- Top side of the flange ring on a busway housing; a joint box closes on it. 2,400 a year.
- Datum: the housing's end, at the middle of its section.
- The ring's top edge is 135 mm up. Its face towards the joint is 66 mm back.
- The housing's top is 95.5 mm up and 270 mm wide. Only two 30 mm side lips are solid; between them a lid lies 2.5 mm lower, with a 4 mm sponge seal 79 to 109 mm back.
- Rivets (4.8 mm), set last, join lips and lid 94 mm back, at ±117 mm.
- Angles form the ring's sides. Their faces start at ±141.5 mm; their feet reach 101.5 mm up.
- One M12 bolt of the joint box passes 96 mm left of the middle, seen from the joint, and 114.5 mm up.
- A 900 N load may rest on the top edge.

The part must bridge 210 mm between the housing's lips, seal against the lid and present a flat face to the box. One fold in 2.5 mm mild steel does all three. It is laser cut, which needs no tooling at 2,400 a year, and powder coated.

The foot is 52 mm deep and covers the whole sponge strip, pressing it from 4 to 2.5 mm. Its two rivets also go through lip and lid. 

From 102 mm up the face widens from 270 to 282 mm, over the tops of the angles' feet. Gaps of 0.5 mm to the angles take sealant.

The upright face is also the beam. With 900 N in the middle of the 210 mm gap, 900 × 210 / 4 = 47 N m acts on a section 39.5 mm deep: 47,250 / 650 mm³ = 73 MPa, well below the steel's 235 MPa yield.

A 13 mm hole passes the box's bolt.

The model, in build123d:

```python
"""Upper flange."""

from build123d import *

CASE_W = 270
CASE_H = 191
PLATE = 2.5
FLANGE_H = 270
FLANGE_X = 66
FOOT_END, FOOT_W, SEAM_Y, SEAM = 118, 203, 141.5, 0.5
FLANGE_HOLE = (96, 114.5)
FLANGE_BOLT_X = 94
LID_RIVET_Y = 117
M12_CLEAR = 13
RIVET_CLEAR = 6
PLY_LINE = 0.3


def pair(u, v):
    return [(u, -v), (u, v)]


def bent(plane, points, thick, wide, radius=None, edge=0, plies=0):
    """A strip bent along its middle line; plies show as lines along its edges."""
    with BuildPart() as strip:
        with BuildLine(plane) as path:
            FilletPolyline(points, radius=radius or 1.5 * thick)
        start, second = (plane.from_local_coords(p) for p in points[:2])
        with BuildSketch(Plane(start, x_dir=plane.z_dir, z_dir=second - start)) as section:
            Rectangle(wide, thick)
            if edge:
                fillet(section.vertices(), edge)
            if plies:
                with GridLocations(wide, thick / plies, 2, plies - 1):
                    RegularPolygon(PLY_LINE, 4, mode=Mode.SUBTRACT)
        sweep(path=path.wire())
    return strip.part


hand = 1

foot, face, shoulder = (CASE_H + PLATE) / 2, FLANGE_X + PLATE / 2, FOOT_W / 2 + SEAM
with BuildPart() as plate:
    add(bent(Plane.XZ, [(FOOT_END, foot), (face, foot), (face, shoulder)], PLATE, CASE_W))  # riveted foot
    with Locations(pair(FLANGE_BOLT_X, LID_RIVET_Y)):
        Hole(RIVET_CLEAR / 2)
    with BuildSketch(Plane.YZ.offset(FLANGE_X)):
        with Locations((0, shoulder)):
            Rectangle(2 * (SEAM_Y - SEAM), FLANGE_H / 2 - shoulder, align=(Align.CENTER, Align.MIN))
        with Locations((hand * FLANGE_HOLE[0], FLANGE_HOLE[1])):
            Circle(M12_CLEAR / 2, mode=Mode.SUBTRACT)
    extrude(amount=PLATE)

result = plate.part
```
